A truck's hand tiller swivels on an upright shaft, 200 a year, that takes 400 N at grips 495 mm above the upper bush's flange; heights are from that flange's top. Two bushes of 25 mm bore, with 39 mm flanges, reach from 0 to -87; under them a 9 mm pack of springs and washers is held up by a DIN 471 ring, and an angle sensor's hub, with a 25 mm bore and a flat 11 mm from the axis, sits from -118 to -126. Above, a stop finger 10 mm thick with a 40.2 mm bore sits 1 mm up, two tiller ears with feet 40 mm long and outer faces 49 mm apart stand at 88.5, and cables of 5, 3 and 3 mm must pass through the middle.

The pull bends the shaft most at the upper bush: 400 N × 495 mm = 198 N m. With a 25 mm journal and a 14 mm bore for the three cables, that is 144 MPa. S355 in bar over 63 mm, which the head needs, yields at 325 MPa and carries it with a factor of about 2.3. The shaft is turned in one piece, 216 mm long, and the bore is drilled from both ends.

- **Neck, 40 mm:** its shoulder covers the bush's 39 mm flange and takes the thrust. The stop finger is welded to it above the bearings, so a hard swing never twists the thinner journal.
- **Head, 64 mm across and 10 mm thick:** the ears' outer corners lie 31.6 mm from the axis, so they just stand on it. The ledge outside each ear is 7.5 mm wide at the middle and 0.5 mm at the ends, which leaves room for a 4 mm weld over the middle 29 mm; so the inner faces are welded too, over their full 40 mm.
- **Ring groove:** 23.9 mm across, directly under the spring pack.
- **Flat:** milled over the lowest 12 mm, so that the sensor's hub can't slip round.

The model, in OpenSCAD:

```openscad
// Column. z is measured up from the truck's floor; the top of the upper bush's flange lies at z = 977.5.

$fn = 96;
eps = 0.01;

COWL_SEAT_Z = 960;
BRACKET_Z = [650, COWL_SEAT_Z - 10];
BRACKET_T = 10;
HOUSING_L = 80;
HOUSING_FLANGE_T = 14;
HOUSING_TOP = BRACKET_Z[1] + BRACKET_T + HOUSING_FLANGE_T;
BUSH_FLANGE_T = 3.5;
COLUMN_D = 25;
COLUMN_NECK_D = 40;
COLUMN_HEAD_D = 64;
COLUMN_HEAD_T = 10;
COLUMN_BORE = 14;
COLUMN_Z = [850, 1066];
// from the axis, and up from the end: it drives the angle sensor's rotor
COLUMN_FLAT = 11;
COLUMN_FLAT_L = 12;
DRAG_GAP = 5;
DRAG_WASHER = [25, 35, 2];

CIRCLIP = [23.9, 1.2, 1.3];  // DIN 471: groove diameter, ring, groove width
PIN_PLAY = 0.06;
COLUMN_SHOULDER = HOUSING_TOP + BUSH_FLANGE_T;
DRAG_Z = HOUSING_TOP - HOUSING_L - BUSH_FLANGE_T;
COLUMN_CLIP_Z = DRAG_Z - 2 * DRAG_WASHER[2] - DRAG_GAP + 0.1;

bore = COLUMN_BORE / 2;
r = (COLUMN_D - PIN_PLAY) / 2;
neck = COLUMN_NECK_D / 2;
head = COLUMN_HEAD_D / 2;
low = COLUMN_Z[0];
top = COLUMN_Z[1];
groove = CIRCLIP[0];
wide = CIRCLIP[2];

module block(x0, x1, y0, y1, z0, z1) {
    translate([x0, y0, z0])
        cube([x1 - x0, y1 - y0, z1 - z0]);
}

module column() {
    difference() {
        rotate_extrude()
            polygon([
                [bore, low],
                [r - 1, low],
                [r, low + 1],
                [r, COLUMN_CLIP_Z - wide],
                [groove / 2, COLUMN_CLIP_Z - wide],
                [groove / 2, COLUMN_CLIP_Z],
                [r, COLUMN_CLIP_Z],
                [r, COLUMN_SHOULDER],
                [neck, COLUMN_SHOULDER],
                [neck, top - COLUMN_HEAD_T],
                [head, top - COLUMN_HEAD_T],
                [head, top],
                [bore, top]
            ]);
        block(-COLUMN_D, -COLUMN_FLAT, -r, r, low - eps, low + COLUMN_FLAT_L);
    }
}

column();
```
